Design the barrel body of a small toy robot. Heights are from the torso's underside, radii from its vertical axis.

A lid closes it from below at 1.6 mm. The lid's centring lip is 20.45 mm in radius and 2 mm high, and its weld bead runs at 21.2 mm. The head turns on the top face, at 27 mm, with a flat of 18.9 mm radius and a stub 10 mm across, 0.9 mm high. Under that face sits a loose 6 mm ball magnet; its cap has a plug 6.56 mm across and 1 mm long, and a flange 8.8 mm across.

Each side, at 13.5 mm height, takes a welded shoulder pad: a flange 13 mm across whose back lies 21.4 mm from the axis, and behind it a housing 9.1 mm across reaching in to 14.5 mm. The arms swing in planes 24.1 mm from the axis.

Loads are 110 N on the head, and drops. 100,000 a year.

The arms limit the barrel: its widest radius is 22.8 mm, 1.3 mm short of their plane. It narrows towards the top, so the core can leave only downwards and the cup is open below. Two side slides in the mould form the bulge and the shoulder seats. The material is ABS, for welding.

Inside, the bore is 20.6 mm in radius at the mouth, which gives the lid's lip its play and leaves the whole wall as weld land. It tapers by 1 degree going up, then follows the skin.

The top has a socket 10.3 mm across and 1 mm deep, with the wall built up behind it. The ball's chamber hangs below, under 1 mm of plastic, and six ribs tie it to the top and wall. None of them points at a shoulder, where the pads' housings come in.

Each shoulder has a flat-bottomed seat 13.24 mm across and a through hole of 9.33 mm, both with 0.12 mm of play a side. A fine step runs round the top edge.

The model, in CadQuery:

```python
"""Torso cup. The barrel, open below, with the neck's socket in its top and a seat for each shoulder pad."""

import math
import cadquery as cq

WALL = 1.6
SKIN = 1.0  # wall over a ball magnet, at the thinnest point of its rounded seat
RIB, RIB_ROOT = 1.0, 1.15
INSIDE_R, ROOT_R = 0.8, 0.4  # inside corners, and the roots of walls and bosses
DRAFT = 1  # degrees
FINE_DRAFT = 0.6  # on ribs
PLAY = 0.12  # a side, round the shoulder pads
LEAD_IN = 0.3
BALL_D = 6  # loose: it rolls over to suit its neighbour, even while another ball in its block draws it against the cap
CHAMBER_D, CHAMBER_H, SEAT_R = BALL_D + 0.5, BALL_D + 1.5, 2.8
PLUG_H = 1.0
CASING_H = SKIN + CHAMBER_H + PLUG_H  # from the outside of the skin to the mouth that the cap closes
CASING_TAPER = 2 * (CHAMBER_H + PLUG_H) * math.tan(math.radians(DRAFT))
MOUTH_D = CHAMBER_D + CASING_TAPER
CASING_D = MOUTH_D + 2 * RIB
CASING_ROOT_D = CASING_D + CASING_TAPER
GUSSETS, GUSSET_R, GUSSET_END_H = 6, 20.2, 1.6  # they carry a push from a casing out to the wall
STUB_D, STUB_H = 10, 0.9
SOCKET_D, SOCKET_H = STUB_D + 0.3, STUB_H + 0.1  # the stub turns freely and stays off the floor
DIMPLE_D, DIMPLE_H = 2.4, 0.5  # the stump of a pin gate lies sunk in it
DIMPLE_X = 10  # beside the socket
TORSO_H = 27
TORSO_FOOT_R, BELLY, TORSO_TOP_R = 22, (22.8, 11), 20.1
TORSO_FOOT_EDGE_R, TORSO_TOP_EDGE_R = 2.5, 0.8
TORSO_BORE_R = 20.6  # at the mouth, where the whole wall, 1.6 wide, is welded to the lid
TORSO_SEAM_Z = WALL  # the core can leave only by the barrel's wide end, so the lid's seam runs round the foot
COLLAR_R, COLLAR_H = 20, 1  # the fine ledge round the top edge
SHOULDER_X, SHOULDER_H = 24.1, TORSO_H / 2  # to the arm's flat
PAD_D = 13
PAD_SEAT_X = 21.4
PAD_FLANGE = SHOULDER_X - PAD_SEAT_X


def tan(degrees):
    return math.tan(math.radians(degrees))


def nearest(x, y):
    """Selects the corner of a sketch that lies nearest to this point."""
    return cq.NearestToPointSelector((x, y, 0))


def revolved(sketch):
    """A round block from its half profile."""
    return cq.Workplane("XZ").placeSketch(sketch).revolve(360, (0, 0), (0, 1))


def cone(r1, r2, height, x=0, z=0):
    """An upright cone that stands on height z."""
    return cq.Workplane(obj=cq.Solid.makeCone(r1, r2, height, cq.Vector(x, 0, z), cq.Vector(0, 0, 1)))


def hung(block):
    """A block turned over and hung from the torso's top."""
    return block.rotate((0, 0, 0), (1, 0, 0), 180).translate((0, 0, TORSO_H))


def socket():
    """The recess that a stub turns in, with a lead-in."""
    recess = cone(SOCKET_D / 2 + SOCKET_H * tan(DRAFT), SOCKET_D / 2, SOCKET_H).edges(">Z").fillet(LEAD_IN)
    return recess.union(cone(SOCKET_D / 2 + LEAD_IN, SOCKET_D / 2, LEAD_IN))


def dimple():
    """The hollow round a pin gate."""
    return cone(DIMPLE_D / 2, (DIMPLE_D - DIMPLE_H) / 2, DIMPLE_H, x=DIMPLE_X)


def chamber():
    """The room in the magnet's casing; its rounded seat arches the skin."""
    room = cone(CHAMBER_D / 2, MOUTH_D / 2, CHAMBER_H + PLUG_H, z=SOCKET_H + SKIN)
    return room.edges("<Z").fillet(SEAT_R)


def gussets(top, reach):
    """A star of ribs, highest at the casing."""
    root, crest = RIB_ROOT / 2, RIB_ROOT / 2 - (top - WALL) * tan(FINE_DRAFT)
    rib = (
        cq.Workplane("YZ")
        .polyline([(-root, WALL), (root, WALL), (crest, top), (-crest, top)])
        .close()
        .extrude(reach + RIB, both=True)  # each runs right across and makes two gussets
    )
    star = rib.rotate((0, 0, 0), (0, 0, 1), 90)
    for i in range(1, GUSSETS // 2):
        star = star.union(rib.rotate((0, 0, 0), (0, 0, 1), 90 + i * 360 / GUSSETS))
    envelope = (
        cq.Workplane("XZ")
        .polyline([(0, 0), (reach, 0), (reach, WALL + GUSSET_END_H), (CASING_D / 2, top), (0, top)])
        .close()
        .revolve(360, (0, 0), (0, 1))
    )
    return star.intersect(envelope)


def backing():
    """What stands behind a round joining face: the casing with its rounded root, the gussets, and the wall made good behind a socket and its dimple."""
    root_r, root_z = SOCKET_D / 2 + RIB, WALL + SOCKET_H
    casing_r = CASING_ROOT_D / 2 - (WALL - SKIN) * tan(DRAFT)  # where it meets the root
    casing = (
        cq.Sketch()
        .polygon([
            (0, WALL),
            (root_r + SOCKET_H, WALL),
            (root_r, root_z),
            (casing_r, root_z),
            (CASING_D / 2, SOCKET_H + CASING_H),
            (0, SOCKET_H + CASING_H),
            (0, WALL),
        ])
        .vertices(nearest(casing_r, root_z))
        .fillet(ROOT_R)
        .reset()
    )
    return (
        revolved(casing)
        .union(gussets(SOCKET_H + CASING_H - ROOT_R, GUSSET_R))
        .union(cone(DIMPLE_D / 2 + 2 * DIMPLE_H, DIMPLE_D / 2, DIMPLE_H, x=DIMPLE_X, z=WALL))
    )


TORSO_SIDE = cq.Edge.makeThreePointArc(
    cq.Vector(TORSO_FOOT_R, 0, 0), cq.Vector(*BELLY, 0), cq.Vector(TORSO_TOP_R, TORSO_H, 0)
)
SIDE_CENTRE, SIDE_R = TORSO_SIDE.arcCenter(), TORSO_SIDE.radius()


def torso_r(z, depth=0):
    """The barrel's radius at height z, on its skin or at some depth below it."""
    return SIDE_CENTRE.x + math.sqrt((SIDE_R - depth) ** 2 - (z - SIDE_CENTRE.y) ** 2)


def torso_profile():
    """The barrel with its rounded foot, up to its top face, less the collar."""
    edge_r, ledge_z = TORSO_FOOT_EDGE_R, TORSO_H - COLLAR_H
    edge_x = torso_r(edge_r, edge_r)  # the centre of the foot's rounding
    side_z = SIDE_CENTRE.y + (edge_r - SIDE_CENTRE.y) * SIDE_R / (SIDE_R - edge_r)  # where it runs into the side
    slant = edge_r * math.sqrt(0.5)
    return (
        cq.Sketch()
        .segment((0, 0), (edge_x, 0))
        .arc((edge_x + slant, edge_r - slant), (torso_r(side_z), side_z))
        .arc(BELLY, (torso_r(ledge_z), ledge_z))
        .segment((COLLAR_R, ledge_z))
        .segment((COLLAR_R, TORSO_H))
        .segment((0, TORSO_H))
        .close()
        .assemble()
        .reset()
    )


def torso_room():
    """The barrel's inside: it follows the skin above and runs straight down to the mouth."""
    ceiling = TORSO_H - WALL
    profile = (
        cq.Sketch()
        .segment((0, 0), (torso_r(0, WALL), 0))
        .arc((torso_r(BELLY[1], WALL), BELLY[1]), (torso_r(ceiling, WALL), ceiling))
        .segment((0, ceiling))
        .close()
        .assemble()
        .vertices(nearest(torso_r(ceiling, WALL), ceiling))
        .fillet(INSIDE_R)
        .reset()
        .polygon(
            [
                (0, TORSO_SEAM_Z),
                (TORSO_BORE_R, TORSO_SEAM_Z),
                (TORSO_BORE_R - TORSO_H * tan(DRAFT), TORSO_SEAM_Z + TORSO_H),
                (0, TORSO_SEAM_Z + TORSO_H),
                (0, TORSO_SEAM_Z),
            ],
            mode="i",
        )
        .reset()
    )
    # the neck magnet's casing hangs from the top
    return revolved(profile).cut(hung(backing())).union(hung(chamber()))


cup = (
    revolved(torso_profile())
    .edges(">Z")
    .fillet(TORSO_TOP_EDGE_R)
    .cut(cq.Workplane("XY").circle(TORSO_H).extrude(TORSO_SEAM_Z))
    .cut(torso_room())
    .cut(hung(socket()))
    .cut(hung(dimple()))
)
for side in (1, -1):
    shoulder = cq.Workplane("YZ", origin=(side * SHOULDER_X, 0, SHOULDER_H))
    cup = cup.cut(shoulder.circle(PAD_D / 2 + PLAY).extrude(-side * PAD_FLANGE))
    cup = cup.cut(shoulder.circle(CASING_ROOT_D / 2 + PLAY).extrude(-side * CASING_H))

result = cup
```
